Each finger of the gripper has a torsion spring at its inner pivot. Please design the sleeve that carries the coil.

Datum: pivot axis, with z = 0 in the middle of the link. The link's root is a fork, 16 mm between its arms. A 5 mm pin runs through, in two bushes of 6 mm outside diameter whose ends stand 1 mm into the fork from each arm. The spring has 1.4 mm wire and a 10.6 mm inside diameter as fitted; it winds a little tighter as the finger closes, and must slide on over one end.

The neighbouring finger's spring has its straight leg resting on your sleeve at z −7, pressing with up to 15 N. The finger swings 74°, slowly. The place gets no grease, and we need 2,400 a year.

Dry, slow and lightly loaded: acetal slides well against steel wire, and the piece can be turned from bar in one chucking.

It hangs on the two bush ends instead of the pin. A 6.1 mm bore fits over their 6 mm, and with a length of 15.8 mm each bush enters by 0.9 mm, so it stays in place without any fastening. That also leaves 0.1 mm at each arm.

The body is 9.4 mm in diameter. It gives the fitted coil 1.2 mm on the diameter to tighten into, and leaves 1.65 mm of wall.

At the lower end a collar 1.8 mm wide, from z −7.9 to −6.1, takes the other spring's leg. It is 10.4 mm in diameter, just under the coil's 10.6, so the spring still passes over it. The opposite end has a 0.3 mm chamfer.

CAD program (FreeCAD, mm):

```python
"""Spring arbor. Carries the finger spring; it hangs on the ends of the link's two bushes."""

import FreeCAD as App
import Part
from FreeCAD import Vector

LEAD_IN = 0.3
ROOT_FORK_W = 16
ARBOR_D = 9.4
ARBOR_BORE = 6.1
COLLAR_D = 10.4
COLLAR_W = 1.8


def turned(profile):
    """The half section (radius, z) of a round piece."""
    points = [Vector(r, 0, z) for r, z in profile]
    return Part.Face(Part.makePolygon([*points, points[0]]))


ARBOR_END = ROOT_FORK_W / 2 - 0.1
ARBOR_OUTSIDE = [(ARBOR_D / 2 - LEAD_IN, ARBOR_END), (ARBOR_D / 2, ARBOR_END - LEAD_IN), (ARBOR_D / 2, COLLAR_W - ARBOR_END),
                 (COLLAR_D / 2, COLLAR_W - ARBOR_END), (COLLAR_D / 2, -ARBOR_END)]

section = turned([(ARBOR_BORE / 2, ARBOR_END), *ARBOR_OUTSIDE, (ARBOR_BORE / 2, -ARBOR_END)])
arbor = section.revolve(Vector(0, 0, 0), Vector(0, 0, 1), 360)

result = arbor
Part.show(result)
```
